Four of these carry the lifting frame of a cart carrier, one near each corner. Each joins a lever's tip below to a bracket on the frame above. With the lift down, the lower pin is 58 mm above the floor and the upper one 136 mm, straight above it. Both pins are 16 mm, hardened, and sit in forks with a gap of 14 mm. The fork's root is 17 mm above the upper pin's axis; the chassis floor is 25 mm below the lower pin's. As the lever swings 22° each way, the part leans by up to 4.3°. The frame and a 400 kg cart, off centre and braking, press on one corner with up to 2.6 kN. Nobody will grease the joints. We need 2,000 a year.

It is a short strut, loaded along its length, so a flat bar with two eyes is enough. I laser cut it from 12 mm S355 plate, which leaves 1 mm each side in the 14 mm forks. The outline is a plain slot shape, 30 wide, with the eyes 78 apart.

With no grease, each eye gets a dry lined bush, 16 by 18 and 12 long. The pressure is 2600 / (16 × 12) = 13.5 MPa, low for slow swings. Beside the bush, (30 - 18) × 12 = 144 mm² of steel remains, which sees 18 MPa.

The 15 mm end radius clears the upper fork's root by 2 and the chassis floor by 10. A laser hole is too rough to press a bush into, so both holes are drilled and reamed in one jig, which also fixes the 78: all four must match, or the frame stands askew. Zinc plating keeps rust off.

The part in FreeCAD (millimetres):

```python
"""Lift link."""

import FreeCAD as App
import Part
from FreeCAD import Vector

LINK_L = 78
LINK_T = 12
EYE_R = 15
LINK_BUSH_D = 18


def two_eyes(r, length):
    """The outline round two eyes, the first at the origin and the second on +x."""
    edges = [
        Part.Arc(Vector(0, r, 0), Vector(-r, 0, 0), Vector(0, -r, 0)).toShape(),
        Part.LineSegment(Vector(0, -r, 0), Vector(length, -r, 0)).toShape(),
        Part.Arc(Vector(length, -r, 0), Vector(length + r, 0, 0), Vector(length, r, 0)).toShape(),
        Part.LineSegment(Vector(length, r, 0), Vector(0, r, 0)).toShape(),
    ]
    return Part.Face(Part.Wire(edges))


def make_lift_link():
    link = two_eyes(EYE_R, LINK_L).extrude(Vector(0, 0, LINK_T))
    # The outline may run either way round, but the prism spans z = 0 to LINK_T
    for x in (0, LINK_L):
        link = link.cut(Part.makeCylinder(LINK_BUSH_D / 2, LINK_T, Vector(x, 0, 0)))
    return link


result = make_lift_link()
Part.show(result)
```
